- Rotating hub that holds the bristles of a robot's corner brush.
- Datum: floor, on the vertical drive axis.
- Drive shaft from above: shoulder at z 11.7, then a 4.8 mm square down to z 7.7, with a hole in its end for a 2.2 mm tapping screw. A moulding stub up to 0.5 mm high may stand on the square's end, near one corner.
- Chassis underside at z 12; stay at least 3.5 mm above the floor.
- Bristle tufts: nylon, 2.6 mm thick and 47 mm long. Tips must sweep a radius of 50 mm and press about 5 mm into the floor if left straight.
- 150 rpm; 0.2 N m when jammed by a carpet fringe.
- The owner replaces it with a screwdriver. 200,000 a year.

Of the 12 mm between floor and chassis, 8.5 mm can be used, and the bristles must leave at a slope. I set three tufts with roots at radius 7 and z 8.6, pointing 17° down: 7 + 47 × cos 17° = 52 mm of reach, and 47 × sin 17° − 8.6 = 5 mm into the floor.

ABS is moulded to the blank, then the three sloping holes are drilled; cored, they would need three slides. Each hole runs in a radial rib 4.4 mm wide under a 31 mm disc, which gives the tuft about 8 mm of grip.

The 5 mm square socket is 3.8 mm deep and takes the torque. At 0.2 N m its faces see roughly 5 MPa on average, and the screw only holds the hub up. The screw head sits in a well 1.9 mm deep, clear of the floor. Four small pits in the socket's end make room for the stub, whichever way round the hub is fitted.

CAD program (build123d, mm):

```python
"""Brush hub."""

import math
from build123d import *

DRAFT = 1.0
STUB = 0.6  # room for the stub that a gate leaves
SMALL_CLEAR = 2.5
SIDES = (1, -1)  # right, left
BRUSH_DROOP = 17
BRUSH_Z, BRUSH_HUB_R, BRUSH_ARMS = (4.2, 11.5), 15, 3
SQUARE = 5  # socket for the shaft's 4.8 mm square


def polar(r, degrees, about=(0, 0)):
    return about[0] + r * math.cos(math.radians(degrees)), about[1] + r * math.sin(math.radians(degrees))


def both(spots):
    return [(s * x, y) for s in SIDES for x, y in spots]


def rect(x0, x1, y0, y1, r=0):
    with BuildSketch() as s:
        with Locations(((x0 + x1) / 2, (y0 + y1) / 2)):
            Rectangle(abs(x1 - x0), abs(y1 - y0))
        if r:
            fillet(s.vertices(), r)
    return s.sketch


def rects(w, h, spots, r=0):
    with BuildSketch() as s:
        with Locations(*spots):
            add(rect(-w / 2, w / 2, -h / 2, h / 2, r))
    return s.sketch


def discs(d, spots=((0, 0),), bore=0):
    with BuildSketch() as s:
        with Locations(*spots):
            Circle(d / 2)
            if bore:
                Circle(bore / 2, mode=Mode.SUBTRACT)
    return s.sketch


def ring_places(r, angles):
    """Places round the body's axis, each with its +y pointing outward."""
    return [Location(polar(r, angle), angle - 90) for angle in angles]


def prism(sketch, z0, z1, draft=DRAFT, on=Plane.XY):
    """A sketch extruded from z0 to z1 of a plane; it narrows by the draft on its way."""
    solids = []
    for face in sketch.faces():
        solid = Solid.extrude(Pos(0, 0, z0) * face, (0, 0, z1 - z0))
        if draft:
            flanks = [f for f in solid.faces() if abs(f.normal_at().Z) < 1e-6]
            solid = solid.draft(flanks, Plane((0, 0, z0), z_dir=(0, 0, z1 - z0)), draft)
        solids.append(on * solid)
    return Compound(solids)


def pad(sketch, z0, z1, draft=DRAFT, on=Plane.XY):
    add(prism(sketch, z0, z1, draft, on))


def pocket(sketch, z0, z1, draft=DRAFT, on=Plane.XY):
    add(prism(sketch, z0, z1, draft, on), mode=Mode.SUBTRACT)


TUFT_D = 2.6
TUFT_ROOT = (7, 8.6)


def tuft_plane(arm):
    """The root of a tuft in its hub; z runs along the bristles."""
    return Plane(Rot(0, 0, arm * 360 / BRUSH_ARMS) * Pos(TUFT_ROOT[0], 0, TUFT_ROOT[1]) * Rot(0, 90 + BRUSH_DROOP, 0))


drilled = True

low, high = BRUSH_Z
with BuildPart() as hub:
    pad(discs(2 * BRUSH_HUB_R + 1), high, high - 1.5)
    pad(rects(4.4, BRUSH_HUB_R - 3, ring_places((BRUSH_HUB_R + 3) / 2, range(0, 360, 360 // BRUSH_ARMS))), high - 1.5, low)
    pad(discs(9.4), high - 1.5, low)
    pocket(rects(SQUARE, SQUARE, [(0, 0)], 0.5), high, high - 3.8)
    pocket(discs(1.3, both([(1.55, 1.55), (1.55, -1.55)])), high - 3.8, high - 3.8 - STUB, 0)  # room for the gate's stub on the end of the shaft's square
    pocket(discs(4.8), low, low + 1.9)
    pocket(discs(SMALL_CLEAR), low, high, 0)
    for arm in range(BRUSH_ARMS if drilled else 0):
        pocket(discs(TUFT_D), 0, BRUSH_HUB_R, 0, tuft_plane(arm))

result = hub.part
```
